A lifting bed rests on four cam rollers. Over each roller, this part joins the bed's side frame to a hardened runner. The part's middle, lower face and outer face are the datums.

- The frame's flange lies 50 mm above the runner, which is 12 mm thick.
- The roller's contact moves up to 56 mm each way along the runner. It lies 15 to 39 mm in from the outer face, and pushes up with as much as 8.3 kN.
- A U-shaped strap, 8 mm thick, hangs below and holds the bed down with 1.5 kN. It is 204 mm long outside, and its ears turn outward with a 10 mm bend radius. Its M10 bolts have 22.3 mm flanges.
- A 10 mm keeper plate closes the outer side.
- Runner, strap and plate will take their hole positions from this part.

We need 480 a year.

Between flange and runner there are 50 mm to fill, with threads from two sides. A solid bar does this with no shaping: bright S235 flat, 50 × 40 mm, sawn to 280 mm, drilled, tapped and welded under the frame. The 40 mm width covers the roller's track.

The strap sets the length. Its bolts sit 126 mm from the middle, where their flanges reach from 115 to 137 mm. That is clear of the strap's bend, which ends at 112 mm, and inside the block's end at 140 mm.

The runner's M8 screws sit at 80 mm. Their countersunk heads, 18 mm across, begin at 71 mm, while the roller's contact stops at 56 mm, so it never crosses them.

Two M10 holes for the keeper plate enter the outer face 41 mm either side of the middle and 22 mm up, between the runner's screws. All threads are blind, which leaves the face under the frame whole.

The part in build123d (millimetres):

```python
"""Rail block."""

from build123d import *

M8 = 8
M10 = 10
BRACKET_L = 280
BRACKET_W = 40
BRACKET_H = 50
RUNNER_SCREW_Y = 80
BLIND = {5: 14, 8: 21, 10: 30, 12: 32}  # depth of blind tapped holes
STIRRUP_BOLT_Y = 126
KEEPER_BOLT_Y = 41
KEEPER_BOLT_Z = 22
ON = (Align.CENTER, Align.CENTER, Align.MIN)
MINUS_X = Rot(0, -90, 0)
BOTH = (-1, 1)

with BuildPart() as block:
    Box(BRACKET_W, BRACKET_L, BRACKET_H, align=ON)
    with GridLocations(0, 2 * STIRRUP_BOLT_Y, 1, 2):
        Cylinder(M10 / 2, BLIND[10], align=ON, mode=Mode.SUBTRACT)
    with GridLocations(0, 2 * RUNNER_SCREW_Y, 1, 2):
        Cylinder(M8 / 2, BLIND[8], align=ON, mode=Mode.SUBTRACT)
    with Locations(*[Pos(BRACKET_W / 2, s * KEEPER_BOLT_Y, KEEPER_BOLT_Z) * MINUS_X for s in BOTH]):
        Cylinder(M10 / 2, BLIND[10], align=ON, mode=Mode.SUBTRACT)

result = block.part
```
